Two of these parts hold the ends of a flat guide bar on a control panel and stop the rider that slides on it; 2,000 are needed a year. Taking the panel's face as zero height and the plane where the rider stops as zero length, the bar is 20 x 6 mm with 2.8 mm edge radii, has its centre 9 mm high and runs 4 mm past the stop plane, and the panel, 1.2 mm sheet, has one 4.5 mm hole 8 mm past that plane, reached only from behind. A careless hand drives the rider against the stop with 100 N, and the panel is wiped with wet cloths.

A single screw from behind must hold both bar and stop. The part is a block of 6061-T6, 12 mm long, 24 wide and 14 high, with outline and socket milled from one side.

The socket is 4 mm deep and 0.2 mm larger than the bar each way. It leaves 1.9 mm of metal over and beside the bar, and since the flat bar can't turn in it, one screw is enough. The face round the socket is the rider's stop.

A 100 N blow at bar height tips the block about its outer lower edge, 4 mm from the screw: 100 x 9 / 4 = 225 N. An M4 thread 8 mm deep in aluminium carries that easily. It is blind, so no hole shows in front, and 2 mm of metal remains between it and the socket. The four edges that run along the bar are rounded to 1.5 mm for wiping.

The model, in build123d:

```python
"""Slider end. Its inner face is at x = 0, the panel at z = 0."""

from build123d import *

PITCH = {3: 0.5, 4: 0.7, 5: 0.8, 6: 1, 8: 1.25, 10: 1.5, 12: 1.75}
BAR_W = 20
BAR_T = 6
BAR_R = 2.8
BAR_Z = 9
BAR_SOCKET = 4
END_BLOCK = (12, 24, 14)
END_SCREW = 8
SLIDE_PLAY = 0.2
END_R = 1.5
END_THREAD = 8


def outline(points):
    return Face(Wire.make_polygon(points))


def tapped(plane, points, d, deep):
    """Blind threads behind a plane: the thread, then the tap drill's run-out and point."""
    core, run_out = (d - PITCH[d]) / 2, deep + 3 * PITCH[d]
    for q in points:
        place = plane.location * Pos(*q)
        section = outline([(0, 0), (d / 2, 0), (d / 2, -deep), (core, -deep), (core, -run_out), (0, -run_out - 0.6 * core)])
        revolve(place * (Plane.XZ * section), Axis.Z.located(place), mode=Mode.SUBTRACT)


with BuildPart() as end:
    Box(*END_BLOCK, align=(Align.MIN, Align.CENTER, Align.MIN))
    fillet(end.edges().filter_by(Axis.X), END_R)
    with BuildSketch(Plane.YZ), Locations((0, BAR_Z)):
        RectangleRounded(BAR_W + SLIDE_PLAY, BAR_T + SLIDE_PLAY, BAR_R)
    extrude(amount=BAR_SOCKET, mode=Mode.SUBTRACT)
    tapped(Plane.XY.reverse(), [(END_SCREW, 0)], 4, END_THREAD)

result = end.part
```
